A cast spring housing on a robot is open at the rear and needs closing. From the centre of its end face, the opening is 266 mm wide and 304 high. The face reaches 146 mm to each side and 165 up and down. Four M12 threads lie at (±124, ±98).

In service the cover only keeps dirt out, as the moving parts stop 5 mm short of it. When the unit is taken off the robot, the springs push the rod back until its end, 24 mm across, rests on the middle of the cover with about 15 kN. The cover has to hold that. It's removed only in a press. We make 1,000 units a year.

The load during removal sets the thickness, not the dirt. Half of 15 kN goes to the two screws on each side, 124 mm from the centre, and bends the middle with 7.5 kN × 124 mm = 930 N m. Across a plate 354 mm high and 12 mm thick that is about 110 MPa on average. 5052-H32 yields near 190. Right under the rod's end the stress is higher and may leave a shallow dent, which does no harm to a cover.

A flat plate needs no tooling, so it is laser-cut, with its edges broken from both sides, then painted. Its outline follows the housing's and stands out by 12 mm at the sides, top and bottom. Four 13.5 mm holes take the M12 screws, each loaded with about 4 kN and some prying.

A plain cover on four ordinary screws wouldn't warn of the springs, which would throw it off if someone undid the screws on a bench. So a warning 150 mm wide is screen-printed on its outer face, in yellow two-part epoxy ink that withstands oil and cleaning: "Springs under load, 15 kN. Open only in a press." It goes on over the black paint, between the upper two screws, where whoever reaches for them sees it and a press on the middle doesn't rub it.

The part in FreeCAD (millimetres):

```python
"""Drum cover."""

import FreeCAD as App
import Part
from FreeCAD import Vector

CLEAR = {3: 3.4, 4: 4.5, 5: 5.5, 6: 6.6, 8: 9, 10: 11, 12: 13.5, 16: 17.5, 24: 25}
DRUM_R = 165
DRUM_SIDE = 146
DRUM_RIB, DRUM_COVER_T = (126, 100), 12


def corners(w, h):
    return [(w / 2, h / 2), (-w / 2, h / 2), (-w / 2, -h / 2), (w / 2, -h / 2)]


DRUM_SPOTS = corners(2 * DRUM_RIB[0] - 4, 2 * DRUM_RIB[1] - 4)


def drum_outline(grow=0):
    """Round above and below, flatter at the sides, with a corner just outside each of the four screws."""
    y, z = DRUM_RIB[0] + 6 + grow, DRUM_RIB[1] + 1 + grow / 2
    arcs = [[(y, -z), (DRUM_SIDE + grow, 0), (y, z)], [(y, z), (0, DRUM_R + grow), (-y, z)]]
    edges = [Part.Arc(*[Vector(s * u, s * v, 0) for u, v in arc]).toShape() for s in (1, -1) for arc in arcs]
    return Part.Face(Part.Wire(edges))


cover = drum_outline(12).extrude(Vector(0, 0, DRUM_COVER_T))  # the far face is the outer one; the spring warning is printed there after painting
for x, y in DRUM_SPOTS:
    cover = cover.cut(Part.makeCylinder(CLEAR[12] / 2, DRUM_COVER_T, Vector(x, y, 0)))

result = cover
Part.show(result)
```
